Inside a servo motor, this shaft carries the magnet core and turns the encoder. Datum: its front face, z rearward; sizes in mm.
- Drive shaft: a stub 50.06 × 66 with a root radius of 2 is shrunk in from z 0. A 10 mm pin crosses both vertically at z 32.
- Core: bore 75, z 52 to 172, with an 8 mm balance ring against each end, all fitted from the front. Two keys 20 × 12 × 90, top and bottom, centred at z 114. Peak torque 420 N m, reversing.
- Ball bearing: bore 40, z 268 to 291, fitted from the rear with a circlip behind; 1,540 N.
- Encoder: 1:10 taper, 9.25 at the end face, z 298, and 14 long; an M5 screw reaches 25 in.
- The axis reverses all day, so spare mass is unwelcome.
- 400 are needed a year.

Core and rings come from the front, so the shaft has a 75.06 mm seat that ends at an 82 mm collar at z 180. Behind it a 50 mm neck leads to the bearing seat. The piece is turned from C45 bar and ground on its seats.

The socket for the stub is 68 mm deep, 2 more than the stub, so the shoulders meet first. The keyways begin at z 69, just behind it, and leave the full 12.5 mm wall round the shrink joint. At peak torque the keys share 420 / 0.0375 = 11,200 N, or 11 MPa on the keyways' flanks if the shrink gave no help.

From the socket to z 160 the shaft is bored 45 mm, which takes out about 1.1 kg. The encoder's taper socket is 15.5 mm deep, so the taper seats on its cone and not on its end. Below it, the M5 thread runs to 27 mm.

CAD program (CadQuery, mm):

```python
"""Rotor shaft."""

import math
import cadquery as cq

PITCH = {3: 0.5, 4: 0.7, 5: 0.8, 6: 1, 8: 1.25, 10: 1.5, 12: 1.75, 16: 2}
TAP_DRILL = {3: 2.5, 4: 3.3, 5: 4.2, 6: 5, 8: 6.8, 10: 8.5, 12: 10.2, 16: 14}
DRILL_POINT = 140
LEAD_IN = 1
REAR_BEARING, REAR_BEARING_AT = (40, 90, 23), 380
BRAKE_HUB_L = 48
BRAKE_HUB_AT = 58
COLLAR_D, COLLAR_W = 80, 6
COLLAR_AT = BRAKE_HUB_AT + BRAKE_HUB_L
ROTOR_SHAFT_AT, ROTOR_SHAFT_L = COLLAR_AT + COLLAR_W, 298  # the shaft is longer than the lathe, so two pieces are shrunk together and pinned
STUB_D, STUB_L, STUB_ROOT_R = 50, 66, 2
SHAFT_PIN, SHAFT_PIN_AT = (10, 70, 2), 144  # ISO 8752: diameter, length, wall
CORE_SEAT_D, NECK_D, HOLLOW_D, HOLLOW_L = 75, 50, 45, 160
BEARING_FIT = 0.01
PRESS_FIT = 0.06
KEY_W = 20
KEY_H = 12
KEY_SINK = 7.5
ROTOR_KEY_L = 90
CIRCLIPS = {65: (62, 2.5, 2.65, 7.8), 72: (69, 2.5, 2.65, 8.2), 40: (37.5, 1.75, 1.85, 6)}  # DIN 471: groove, ring, groove's width, lug
STACK_AT = 164
STACK_L = 120
BALANCE_W = 8
TAPER_D = 9.25
TAPER_L = 14
TAPER = 1 / 10


def outline(points):
    """A closed outline. A third number rounds that corner, or chamfers it if it is negative."""
    corners = [point[:2] for point in points]
    sketch = cq.Sketch().polygon([*corners, corners[0]])
    for point in points:
        if len(point) > 2:
            sketch.reset().vertices(cq.selectors.NearestToPointSelector((point[0], point[1], 0)))
            sketch.fillet(point[2]) if point[2] > 0 else sketch.chamfer(-point[2])
    return cq.Workplane("XZ").placeSketch(sketch.reset())


def drill_tip(d):
    return d / 2 / math.tan(math.radians(DRILL_POINT / 2))


def drilled_depth(size, thread):
    return thread + 3 * PITCH[size]


def blind_hole(d, depth):
    """A drilled hole from z = 0 downward."""
    return outline([(0, 0), (0, -depth - drill_tip(d)), (d / 2, -depth), (d / 2, 0)]).revolve(360, (0, 0, 0), (0, 1, 0))


def tapped_hole(size, thread):
    """A blind metric thread from z = 0 downward, with the rest of its core hole."""
    return blind_hole(TAP_DRILL[size], drilled_depth(size, thread)).union(
        cq.Workplane("XY").circle(size / 2).extrude(-thread)
    )


def circlip_groove(size, d, start):
    root, _, width, _ = CIRCLIPS[size]
    return [(d / 2, start), (root / 2, start), (root / 2, start + width), (d / 2, start + width)]


REAR_SEAT_D = REAR_BEARING[0] + BEARING_FIT
CORE_STOP = STACK_AT + STACK_L + BALANCE_W - ROTOR_SHAFT_AT
REAR_SEAT_AT = REAR_BEARING_AT - ROTOR_SHAFT_AT
ROTOR_KEY_AT = STACK_AT + STACK_L / 2 - ROTOR_SHAFT_AT + 2
STUB_SOCKET_L, STUB_MOUTH, TAPER_SOCKET_L, CENTRAL_THREAD = STUB_L + 2, STUB_ROOT_R + 0.5, TAPER_L + 1.5, 27


def taper_r(depth):
    return (TAPER_D - TAPER * depth) / 2


TAPER_SOCKET = [(taper_r(0), ROTOR_SHAFT_L, -0.3), (taper_r(TAPER_SOCKET_L), ROTOR_SHAFT_L - TAPER_SOCKET_L)]


def rotor_shaft_profile(stock=0):
    """From the front face to the encoder end; stock stands on the ground seats."""
    core, seat = (CORE_SEAT_D + PRESS_FIT) / 2 + stock, REAR_SEAT_D / 2 + stock
    return [(0, 0), (core, 0, -1.5 - stock), (core, CORE_STOP, 0.8), (COLLAR_D / 2 + 1, CORE_STOP, -0.5), (COLLAR_D / 2 + 1, CORE_STOP + COLLAR_W, -0.5), (NECK_D / 2, CORE_STOP + COLLAR_W, 4),
            (NECK_D / 2, REAR_SEAT_AT, -0.5), (seat, REAR_SEAT_AT, 0.8), *circlip_groove(40, 2 * seat, REAR_SEAT_AT + REAR_BEARING[2]), (seat, ROTOR_SHAFT_L, -LEAD_IN - stock), (0, ROTOR_SHAFT_L)]


shaft = outline(
    [*rotor_shaft_profile()[:-1], *TAPER_SOCKET, (0, ROTOR_SHAFT_L - TAPER_SOCKET_L)]
).revolve(360, (0, 0, 0), (0, 1, 0))
bore = outline(
    [(0, 0), (STUB_D / 2 + STUB_MOUTH, 0), (STUB_D / 2, STUB_MOUTH), (STUB_D / 2, STUB_SOCKET_L), (HOLLOW_D / 2, STUB_SOCKET_L), (HOLLOW_D / 2, HOLLOW_L), (0, HOLLOW_L)]
).revolve(360, (0, 0, 0), (0, 1, 0))
pin_hole = (
    cq.Workplane("XZ", origin=(0, 0, SHAFT_PIN_AT - ROTOR_SHAFT_AT))
    .circle(SHAFT_PIN[0] / 2)
    .extrude(COLLAR_D, both=True)
)
shaft = (
    shaft.cut(bore)
    .cut(tapped_hole(5, CENTRAL_THREAD).translate((0, 0, ROTOR_SHAFT_L)))
    .cut(pin_hole)
)
for way in (1, -1):
    keyway = (
        cq.Workplane("ZX", origin=(0, way * (CORE_SEAT_D / 2 - KEY_SINK), ROTOR_KEY_AT))
        .slot2D(ROTOR_KEY_L, KEY_W)
        .extrude(way * KEY_H)
    )
    shaft = shaft.cut(keyway)

result = shaft
```
